One half of a lamp arm's lockable joint, 60,000 a year. Datum: pivot axis and middle plane.

- Opposite half: a 34 mm disc with 60 radial face teeth between 26.2 and 31.6 mm diameter, flanks 40 degrees from the axis. Its pilot, 8.2 across, stands 2.5 past the plane. Its stop lug, at radius 9 to 11.5, stands 2.25 past it.
- An M5 stud clamps the halves; its 12.5 mm spring washers bear on the outside, 11.5 from the plane.
- A coil spring, 7.4 across and 6 long, pushes on the pilot's end.
- Arm: a 10.5 mm tube on the middle plane, its last 6.5 mm reduced for M10 x 1. It enters 10.5 deep; the neck ends 33 from the pivot. It must not unscrew.
- The arms open from 58 to 232 degrees.
- A 4.6 mm wire braid passes through, hidden.
- Load: 7.5 N m about the pivot.

Teeth, wire chamber and neck in one piece, 60,000 times a year, point to zinc die casting. The walls have 2 degrees of draft, and the neck is drilled and tapped afterwards.

A chamber 24 mm across surrounds an 11 mm boss, which leaves about 6 mm for the 4.6 braid. A milled oval passage, 6.6 x 5 mm and slanted 16 degrees, leads from the neck behind the teeth into it. Its ends are rounded, because the braid slides there.

The boss is hollow. It takes the pilot with 0.3 mm of play and the spring behind it, and 3 mm of metal remains under the washers.

The neck overhangs the other disc, so both arms lie in one plane. Its mouth, 10.6 across and 5 deep, supports the plain tube ahead of the thread. An M3 set screw from the back, 2.8 mm inside the neck's end, bites into the tube. A lug ends the turn at 233 degrees.

The part in CadQuery (millimetres):

```python
"""Near half."""

from math import cos, radians, sin, tan

import cadquery as cq

LAMP_D = 10
LAMP_DRILL = 9
DISC_D, DOME_D, SEAT_D = 34, 26, 14
DISC_H, DOME_H, LIP_GAP, NECK_GAP, DRAFT = 8.5, 11.5, 0.5, 0.5, 2
CHAMBER_D = 24
CHAMBER_H = 8.2
PIVOT_CLEAR = 5.3
BOSS_D, BOSS_H, PILOT_D, PILOT_H, PILOT_PLAY = 11, 1, 8.2, 2.5, 0.3  # the far half's pilot nests in the near half's boss
SPRING_L = 6
NECK_L, NECK_D, WAIST_D, BEAD_D, NECK_END_D, NECK_END_R = 33, 16.8, 15.5, 22.5, 19.5, 0.8
MOUTH_D, MOUTH_L, NECK_TAP, NECK_DRILL = 10.6, 5, 12, 13.5  # the mouth carries the tube's plain part
GRUB_D = 3
GRUB_AT = 30.2
PASSAGE_W, PASSAGE_H, PASSAGE_R, PASSAGE_L = 6.6, 5, 2, 24.5
PASSAGE_Z, PASSAGE_TILT = 3.8, 16  # its middle's height at the disc's rim, and its slant
ENTRY_D, ENTRY_R, EXIT_R = 8.4, 3.5, 1.2  # the passage is rounded toward the tube and toward the chamber
TEETH, TEETH_IN, TEETH_OUT, TOOTH_ROOT, TOOTH_FLANK, TOOTH_PHASE = 60, 26.2, 31.6, 0.55, 40, 0.65
STOP_R, STOP_H, STOP_ARC = 9, 2.5, 25  # the stop lug in each chamber
LUG_STOP = 233


def drafted(d, z0, z1):
    """A round boss or core from z0 to z1, d across at z = 0, that widens upward by the draft."""
    r0, r1 = [d / 2 + z * tan(radians(DRAFT)) for z in (z0, z1)]
    return cq.Solid.makeCone(r0, r1, z1 - z0, cq.Vector(0, 0, z0), cq.Vector(0, 0, 1))


def knuckle_body():
    """Disc about z and neck along x, before they are cored."""
    rim, lip, end, slope = DISC_D / 2, LIP_GAP / 2, NECK_END_D / 2, tan(radians(DRAFT))
    neck = (
        cq.Workplane("XY")
        .moveTo(31.6, end)
        .lineTo(NECK_L - NECK_END_R, end)
        .tangentArcPoint((NECK_L, end - NECK_END_R), relative=False)
        .lineTo(NECK_L, 0)
        .lineTo(DOME_D / 2, 0)
        .lineTo(DOME_D / 2, NECK_D / 2)
        .lineTo(rim - 1, NECK_D / 2)
        .lineTo(22, WAIST_D / 2)
        .tangentArcPoint((27.8, end + 0.2), relative=False)
        .threePointArc((29.7, BEAD_D / 2), (31.6, end))
        .close()
        .revolve(360, (0, 0), (1, 0))
    )
    outline = [(0, lip), (0, lip - DOME_H), (rim + NECK_GAP + DOME_H * slope, lip - DOME_H), (rim + NECK_GAP, lip)]
    section = cq.Sketch().polygon([*outline, outline[0]]).vertices(">Y and (not <X)").fillet(0.4)
    room = cq.Workplane("XZ").placeSketch(section).revolve(360, (0, 0), (0, 1))  # for the other half's disc
    disc = (
        cq.Workplane("XZ")
        .moveTo(0, DOME_H)
        .lineTo(SEAT_D / 2, DOME_H)
        .tangentArcPoint((DOME_D / 2, DISC_H), relative=False)
        .lineTo(rim - DISC_H * slope, DISC_H)
        .lineTo(rim, lip)
        .lineTo(0, lip)
        .close()
        .revolve(360, (0, 0), (0, 1))
        .edges(cq.selectors.RadiusNthSelector(-2))
        .fillet(0.8)
    )
    return neck.cut(room).union(disc)


def knuckle_chamber(boss_d):
    """The wire chamber round the boss, and the groove for the teeth; a smooth land lies between them."""
    wall, boss, lean = CHAMBER_D / 2, boss_d / 2, CHAMBER_H * tan(radians(DRAFT))
    inner, outer, roof = TEETH_IN / 2 - 0.3, TEETH_OUT / 2 + 0.3, [(wall - lean, CHAMBER_H), (boss + lean, CHAMBER_H)]
    outline = [(boss, 0), (outer + 0.2, 0), (outer, TOOTH_ROOT), (inner, TOOTH_ROOT), (inner - 0.1, LIP_GAP / 2),
               (wall, LIP_GAP / 2), *roof]
    section = cq.Sketch().polygon([*outline, outline[0]]).vertices(">Y").fillet(2)
    return cq.Workplane("XZ").placeSketch(section).revolve(360, (0, 0), (0, 1))


def passage_point(x):
    """Where the passage's middle lies, so far from the pivot."""
    return cq.Vector(x, 0, PASSAGE_Z + (DISC_D / 2 - x) * tan(radians(PASSAGE_TILT)))


PASSAGE_WAY = (passage_point(NECK_L) - passage_point(0)).normalized()


def knuckle_passage():
    """A closed oval hole that slants up from the neck and passes behind the teeth into the chamber."""
    return (
        cq.Workplane(cq.Plane(origin=passage_point(NECK_L), xDir=(0, 1, 0), normal=PASSAGE_WAY))
        .slot2D(PASSAGE_W, PASSAGE_H)
        .extrude(-PASSAGE_L)
        .faces("<X")
        .edges()
        .fillet(PASSAGE_R)
    )


def passage_entry():
    """A trumpet in the floor of the neck's hole, which leads the braid from the tube's bore up into the passage."""
    x = NECK_L - NECK_DRILL
    floor = cq.Plane(origin=(x, 0, 0), xDir=(0, 1, 0), normal=(1, 0, 0))
    rim = cq.selectors.BoxSelector((x - 0.1, -PASSAGE_W, 0.1), (x + 0.1, PASSAGE_W, PASSAGE_W))
    return (
        knuckle_passage()
        .union(cq.Workplane(floor).circle(BEAD_D).extrude(NECK_L))
        .edges(rim)
        .fillet(ENTRY_R)
        .intersect(drafted(ENTRY_D, -ENTRY_R, 1).moved(floor.location))
    )


def knuckle_tooth():
    """A pointed radial face tooth, which leaves no flat for the other half's teeth to stand on."""
    sections = []
    for r in (TEETH_IN / 2, TEETH_OUT / 2):
        half = r * tan(radians(180 / TEETH))
        rise = half / tan(radians(TOOTH_FLANK)) / 2
        outline = ((0, -rise), (half, rise), (half, 2 * TOOTH_ROOT), (-half, 2 * TOOTH_ROOT), (-half, rise))
        sections.append(cq.Wire.makePolygon([cq.Vector(r, y, z) for y, z in outline], close=True))
    return cq.Solid.makeLoft(sections, True)


def knuckle_stop():
    """A rib on the chamber's wall, away from the wires; its lug reaches into the other half and meets that one's."""
    first = LUG_STOP / 2 - 180
    parts = []
    for outer, height, taper in ((CHAMBER_D / 2 + 0.6, CHAMBER_H - 0.1, -DRAFT), (CHAMBER_D / 2 - 0.5, -STOP_H, DRAFT)):
        outline = ((STOP_R, first), (outer, first), (outer, first + STOP_ARC), (STOP_R, first + STOP_ARC))
        points = [cq.Vector(r * cos(radians(angle)), r * sin(radians(angle)), LIP_GAP / 2) for r, angle in outline]
        base = cq.Wire.makePolygon(points, close=True)
        tip = base.offset2D(-abs(height) * tan(radians(taper)), "intersection")[0]
        parts.append(cq.Solid.makeLoft([base, tip.moved(cq.Location((0, 0, height)))], True))
    rib, lug = parts
    return cq.Workplane(obj=rib).union(lug)


def knuckle_casting(boss_d, boss_h):
    """Its boss reaches so far past the middle plane."""
    tooth = knuckle_tooth()
    teeth = (
        cq.Workplane("XY")
        .polarArray(0, TOOTH_PHASE, 360, TEETH)
        .eachpoint(lambda loc: tooth.moved(loc), useLocalCoordinates=True)
    )
    return (
        knuckle_body()
        .cut(knuckle_chamber(boss_d))
        .union(drafted(boss_d, -boss_h, LIP_GAP / 2))
        .union(knuckle_stop())
        .union(teeth)
    )


def pilot_socket():
    """Takes the far half's pilot, and the spring behind it."""
    core = drafted(PILOT_D + PILOT_PLAY, -PILOT_H - SPRING_L, BOSS_H)
    return core.moved(cq.Location((0, 0, 0), (1, 0, 0), 180))


casting = knuckle_casting(BOSS_D, BOSS_H).cut(pilot_socket())
passage = knuckle_passage()
chamber = knuckle_chamber(BOSS_D)


def at_exit(edge):
    """Whether the edge lies where the passage opens into the chamber."""
    middle = cq.Vertex.makeVertex(*edge.positionAt(0.5).toTuple())
    return all(middle.distance(room.val()) < 1e-3 for room in (passage, chamber))


half = casting.cut(passage).edges().filter(at_exit).fillet(EXIT_R)
half = half.cut(passage_entry())
half = half.cut(cq.Workplane("XY").circle(PIVOT_CLEAR / 2).extrude(DISC_D, both=True))

# the lamp tube's mouth, thread and drill
for d, depth in ((MOUTH_D, MOUTH_L), (LAMP_D, NECK_TAP), (LAMP_DRILL, NECK_DRILL)):
    half = half.cut(cq.Workplane("YZ", origin=(NECK_L, 0, 0)).circle(d / 2).extrude(-depth))

half = half.cut(cq.Workplane("XY", origin=(GRUB_AT, 0, 0)).circle(GRUB_D / 2).extrude(-BEAD_D))

result = half
```
